Four poles of a 400 V, 125 A changeover switch need an insulating housing that withstands their arcs; this is one half, closed by another turned about its long axis, and two such housings stack within 96.8 mm between brackets 130.4 mm apart. From the joint face's centre, the poles lie at x -43.5, -13.5, 16.5 and 46.5 mm, each with two copper blades, 14 x 3.04 mm, leaving at the long sides, bridge parts reaching 15.3 mm from the joint, and at both breaks three arc plates of 0.91 x 12.4 x 44.4 mm, 5, 8.5 and 12 mm beyond the pole, from y ±11 mm. A 16 x 5 mm slider moves 14 mm through the right end, M4 tie screws and 6 x 15 mm dowel tubes pass at x ±58.5, y ±28.5 mm, and arc gas must escape at the long sides; 6,000 a year.

I choose BMC, compression moulded: it is a thermoset and doesn't melt beside an arc as nylon would. Both halves are alike, so one mould makes all 6,000.

The walls between phases are 4.2 mm thick at the joint, and 2.6 mm where the next pole's blade is let into them. Each has a lip on one half of its length and a groove on the other, so a turned-over shell fits. Between the groove and that blade, a ridge just 1 mm wide is left. The lip laps in by 2.8 mm and denies arc gas a straight path to the next phase.

The arc plates set the depth of 24 mm. Half a plate is 22.2 mm, and its slot is 22.4 mm deep, which runs 1.4 mm into the 3 mm floor. Gas passes through pockets beside the plates and leaves by vents along the blades. In the first three poles, the pockets behind the plates start at y ±25.2 mm, which leaves a wall of 1.6 mm between them and the plates' slots. From y ±24 mm, where the pockets beside the tongues start, this wall would thin to 0.4 mm, which BMC won't fill reliably. The passages from the plates reach y ±25.5 mm, so they open into the pockets. Outside, two ribs between neighbouring poles stand out 4 mm and lengthen the surface path between terminals.

Most cavities have 0.6 degrees of draft. The slider's groove has none, so it guides evenly over its full depth.

CAD program (build123d, mm):

```python
"""Pole shell. Half a housing, open at z = 0; the joint face's centre is at x = -89.5, y = 0.

Gas passes between the arc plates and through two pockets, or in the fourth pole over the blade into one, and leaves along the blade.
"""

from build123d import *

POLE_PITCH = 30
POLES = [-133 + POLE_PITCH * i for i in range(4)]
SHELL_X, SHELL_LENGTH, SHELL_WIDTH, SHELL_DEPTH, SHELL_WALL, DRAFT = -89.5, 128, 72, 24, 3, 0.6
TIE_X, TIE_Y, NUT_POCKET, DOWEL = 58.5, 28.5, 5, (6, 4.2, 15)
TIES = [(SHELL_X + x, y) for x in (-TIE_X, TIE_X) for y in (-TIE_Y, TIE_Y)]
BLADE_GAUGE = 3.04
BLADE_WIDTH = 14
SUPPLY_Y = 50
TONGUE_X = 1
BRIDGE_BELLY = 9.4
BRIDGE_X = 11
NEUTRAL_LEAD = 1
SEATS = [x + BRIDGE_X for x in POLES[:3]] + [POLES[3] + BRIDGE_X - NEUTRAL_LEAD]  # the neutral makes first and breaks last
ARC_XS = (5, 8.5, 12)
ARC_YS = (11, 23.4)
ARC_HEIGHT = 44.4
ARC_GAUGE = 0.91
SLIDER_WIDTH = 16
SLIDER_GAUGE = 5
SLIDER_PLAY = 0.2
SLIDER_TAIL = POLES[0] + 1
STROKE, OVERRUN = 14, 0.6
UP = (Align.CENTER, Align.CENTER, Align.MIN)
CUT = Mode.SUBTRACT


def block(xs, ys, zs, mode=Mode.ADD):
    """A box between limits; a single number is a centred size."""
    limits = [sorted(v) if isinstance(v, tuple) else (-v / 2, v / 2) for v in (xs, ys, zs)]
    with Locations(tuple((a + b) / 2 for a, b in limits)):
        Box(*(b - a for a, b in limits), mode=mode)


def rod(d, z0, z1, places=((0, 0),), mode=Mode.ADD):
    with Locations(*places), Locations((0, 0, z0)):
        Cylinder(d / 2, z1 - z0, align=UP, mode=mode)


def bore(d, z0, z1, places=((0, 0),)):
    rod(d, z0, z1, places, CUT)


def hexagon(flats, sides=6, turn=0):
    with BuildSketch() as shape:
        RegularPolygon(flats / 2, sides, major_radius=False, rotation=turn)
    return shape.sketch


def blade_outline(stud_y=SUPPLY_Y):
    """A terminal strip and an offset tongue; the two shoulders key it into the shell."""
    x = BLADE_WIDTH / 2
    with BuildSketch() as outline:
        Polygon((-8, 9.5), (TONGUE_X, 9.5), (TONGUE_X, 25), (x, 31), (x, stud_y + x), (-x, stud_y + x), (-x, 33), (-11, 33), (-11, 17), align=None)
        fillet(outline.vertices(), 1.5)
    return outline.sketch


def shell_outside():
    with BuildPart() as outside:
        with BuildSketch():
            with Locations((SHELL_X, 0)):
                RectangleRounded(SHELL_LENGTH, SHELL_WIDTH, 1)
            with Locations(*[(x + POLE_PITCH / 2, 0) for x in POLES[:3]]), GridLocations(4.5, 0, 2, 1):
                Rectangle(2.2, SHELL_WIDTH + 8)  # creepage ribs
            with Locations((POLES[0] - 10.5, 0), (POLES[3] + 10.5, 0)):
                Rectangle(2.2, SHELL_WIDTH + 6)
        extrude(amount=SHELL_DEPTH, taper=DRAFT)
    return outside.part


floor, edge, wall = SHELL_DEPTH - SHELL_WALL, SHELL_WIDTH / 2, BRIDGE_BELLY / 2 + 0.6
poles, walls = [(x, 0) for x in POLES], [(x + wall, 0) for x in SEATS[:3]]
with BuildPart() as shell:
    add(shell_outside())
    with BuildSketch():
        for x, seat in zip(POLES, SEATS):
            with Locations((x - 9.5, 0)):
                RectangleRounded(seat + wall - x + 9.5, 42, 1.5, align=(Align.MIN, Align.CENTER))  # arc chambers
        with Locations(*poles), Locations((-4, TIE_Y), (-4, -TIE_Y)):
            RectangleRounded(10, 9, 1.5)
        with Locations(*walls), Locations((-4, TIE_Y + 0.6), (-4, -TIE_Y - 0.6)):
            RectangleRounded(8, 7.8, 1.5)  # leaves a wall that BMC fills behind the arc plates
    extrude(amount=floor, taper=DRAFT, mode=CUT)
    with BuildSketch(), Locations(*poles), Locations(*[(x, 0) for x in ARC_XS]), GridLocations(0, sum(ARC_YS), 1, 2):
        Rectangle(ARC_GAUGE + 0.6, ARC_YS[1] - ARC_YS[0] + 0.6)
    extrude(amount=ARC_HEIGHT / 2 + 0.2, taper=DRAFT, mode=CUT)
    for places, (x, y), size in ((poles[:3], (8.5, 22.75), (11, 5.5)), (poles[:3], (4.5, 30.5), (10, 2)), (poles[3:], (-4, 22.5), (4, 5))):
        with BuildSketch(), Locations(*places), Locations((x, y), (x, -y)):
            Rectangle(*size)  # gas passages
        extrude(amount=6, taper=DRAFT, mode=CUT)
    with Locations(*poles), Locations((-3, edge), (-3, -edge)):
        block(4, 8, (0, 3), CUT)  # vents
    with BuildSketch():
        with Locations(*poles):
            add(blade_outline())
        offset(amount=0.1)
        mirror(about=Plane.XZ)
    extrude(amount=BLADE_GAUGE / 2 + 0.05, dir=(0, 0, 1), mode=CUT)
    with Locations(*walls):  # between the phases a lip laps into the other half
        block((0, 1.4), (SLIDER_WIDTH / 2 + 0.3, edge - 1.7), (-2.8, 0))
        block((-0.2, 1.6), (1.5 - edge, 0), (0, 3), CUT)
    block((SLIDER_TAIL - STROKE - OVERRUN, 0), SLIDER_WIDTH + SLIDER_PLAY, (0, (SLIDER_GAUGE + SLIDER_PLAY) / 2), CUT)
    for d, depth in ((4.8, SHELL_DEPTH), (DOWEL[0] + 0.2, DOWEL[2] / 2 + 0.2)):
        with BuildSketch(), Locations(*TIES):
            Circle(d / 2)
        extrude(amount=depth, taper=DRAFT, mode=CUT)
    with BuildSketch(Plane.XY.offset(SHELL_DEPTH - NUT_POCKET)), Locations(*TIES):
        add(hexagon(7.1, turn=30))
    extrude(amount=NUT_POCKET, taper=-DRAFT, mode=CUT)
    for d, depth in ((9, 0.3), (4, 0.6)):
        bore(d, SHELL_DEPTH - depth, SHELL_DEPTH, [(x, y) for x in POLES for y in (-TIE_Y, TIE_Y)])  # ejector pads

result = shell.part
```
